Chips must not reach a gripper's greased gears through the window where a toothed bronze sector swings out of their room. The sector turns by 48° about the origin on a hub 24 mm across; its teeth point to −x, are 9.6 mm wide and reach 24.6 mm out, sweeping between 128° and 241°, while two cranks turn with the hub on either side, 12.6 mm apart. Sector and cranks together have 0.3 mm of end play either way. Between the cranks the end of a link, 17 mm across, swings round the same axis 31.1 mm out, from 61° to 109°. The window is 11.7 mm high and lies in a wall whose gear side is at x = −16.2 mm, leaning by 35.5° toward −x above y = 0.7. It reaches from y = −23.4 to 12, and past its upper end the wall's crank side is at x = −23.1; the two halves of the case close on whatever fills it, and 6,000 covers are needed a year.

A rigid cover would need a sliding seal on the hub and another in the window. A rubber pouch makes the first itself, and needs only liquid gasket for the second. NBR stands the grease.

The pouch is 12 mm thick, so the closing case squeezes it by 0.15 mm a side in the window, and 0.3 mm remains to each crank, which the end play can take up. Its side walls are 0.5 mm, which leaves 11 mm inside for the 9.6 mm teeth. In the window, though, nothing backs these walls from within, so the case pushes them in instead of squeezing them, and they hardly press on it. The mouth is therefore wiped free of grease and bedded in liquid gasket, brushed on 0.1 mm thin, as the case is closed. Side walls of 1 mm would leave the teeth only 0.05 mm a side there, where the end play takes 0.3 mm, a moulded wall's tolerance about 0.15 mm and the gasket 0.1 mm. Those of 0.5 mm leave the 0.55 mm that these three need. The wall round the edge is 1.5 mm, thicker toward the upper end of the mouth, and follows the space that the teeth sweep. It clears the link's end by 0.35 mm.

The mouth is cut off along the wall's gear side, so the teeth are open to the worm there. Above y = 11 it ends at x = −23.35 instead, and butts against the wall's crank side with at least 0.2 mm of squeeze. On each side a hole of 22.8 mm forms a lip on the 24 mm hub. The 5% of stretch keeps it closed as the hub turns.

It is compression moulded on a flat core, and stripped off the core through the mouth.

CAD program (build123d, mm):

```python
"""Sector boot."""

import math
from functools import cache
from build123d import *

CRANK_PIVOT = Vector(58, 29)
SECTOR_HUB = 12


class BOOT:
    """Sizes of the pouch."""

    half, rim, play, grip, lip, corner = 6, 1.5, 0.5, 0.15, 0.6, 3
    side = 0.5  # thin, so that the teeth keep their end play in the window
    top, foot, roof, ceiling = (43, 46), (47, 10), (30, 37.5), (30, 30)  # centres of its corners


class BULKHEAD:
    """Sizes of the wall with the window."""

    x, knee, thick, end, post = 41.8, 29.7, 2, 34.8, 41
    slant = 35.5  # beyond the knee it leans back, clear of the open crank


def polar(r, degrees, z=0):
    return Vector(r * math.cos(math.radians(degrees)), r * math.sin(math.radians(degrees)), z)


def outline(points, plane=Plane.XY):
    """A sketch through corners (u, v), or (u, v, c): a chamfer of c, or a fillet of -c."""
    corners, rounds = [], []
    for before, here, after in zip(points[-1:] + points[:-1], points, points[1:] + points[:1]):
        at, size = Vector(here[:2]), here[2] if len(here) > 2 else 0
        if size > 0:
            corners += [at + (Vector(p[:2]) - at).normalized() * size for p in (before, after)]
        else:
            corners.append(at)
        if size < 0:
            rounds.append((at, -size))
    if sum(a.cross(b).Z for a, b in zip(corners, corners[1:] + corners[:1])) < 0:
        corners.reverse()
    with BuildSketch(plane) as sketch:
        Polygon(*corners, align=None)
        for at, radius in rounds:
            fillet(sketch.vertices().sort_by_distance(at)[0], radius)
    return sketch.sketch


def belt(*circles):
    """A sketch that wraps circles (x, y, r) in turn, anticlockwise; a negative r is a hollow."""
    runs = []
    for a, b in zip(circles, circles[1:] + circles[:1]):
        span = Vector(b[:2]) - Vector(a[:2])
        side = polar(1, math.degrees(math.atan2(span.Y, span.X) - math.acos((a[2] - b[2]) / span.length)))
        runs.append((Vector(a[:2]) + side * a[2], Vector(b[:2]) + side * b[2]))
    with BuildSketch() as sketch:
        with BuildLine():
            for (start, end), (following, _) in zip(runs, runs[1:] + runs[:1]):
                Line(start, end)
                TangentArc(end, following, tangent=end - start)
        make_face()
    return sketch.sketch


def round_at(point, radius):
    return (point.X, point.Y, radius)


def boot_plan(back, wall=0):
    """Round the sector's hub and all that its fan sweeps."""
    b = BOOT
    return belt(round_at(CRANK_PIVOT, SECTOR_HUB + b.play + wall), *[(*p, b.corner + wall) for p in (b.top, back, (back[0], b.foot[1]), b.foot)])


@cache
def boot_room():
    with BuildPart() as room:
        extrude(boot_plan(BOOT.ceiling), amount=BOOT.half - BOOT.side, both=True)
    return room.part


@cache
def make_sector_boot():
    """A pouch over a sector's teeth, between the two cranks. Its lips, stretched by 5%, run on the sector's hub, and its mouth is bedded in liquid gasket in the bulkhead's window.
    The sector's axis, which is the brief's origin, stands at CRANK_PIVOT, (58, 29), here."""
    b, room, butt = BOOT, boot_room(), BULKHEAD.end - BOOT.grip
    with BuildPart() as boot:
        extrude(boot_plan(b.roof, b.rim), amount=b.half, both=True)
        extrude(outline([(0, 0), (BULKHEAD.x, 0), (BULKHEAD.x, BULKHEAD.knee), (butt, BULKHEAD.post - 1), (butt, 55), (0, 55)]), amount=b.half, both=True, mode=Mode.SUBTRACT)
        add(room, mode=Mode.SUBTRACT)
        with Locations(CRANK_PIVOT):
            Cylinder(SECTOR_HUB - b.lip, 2 * b.half, mode=Mode.SUBTRACT)
    return boot.part


result = make_sector_boot()
```
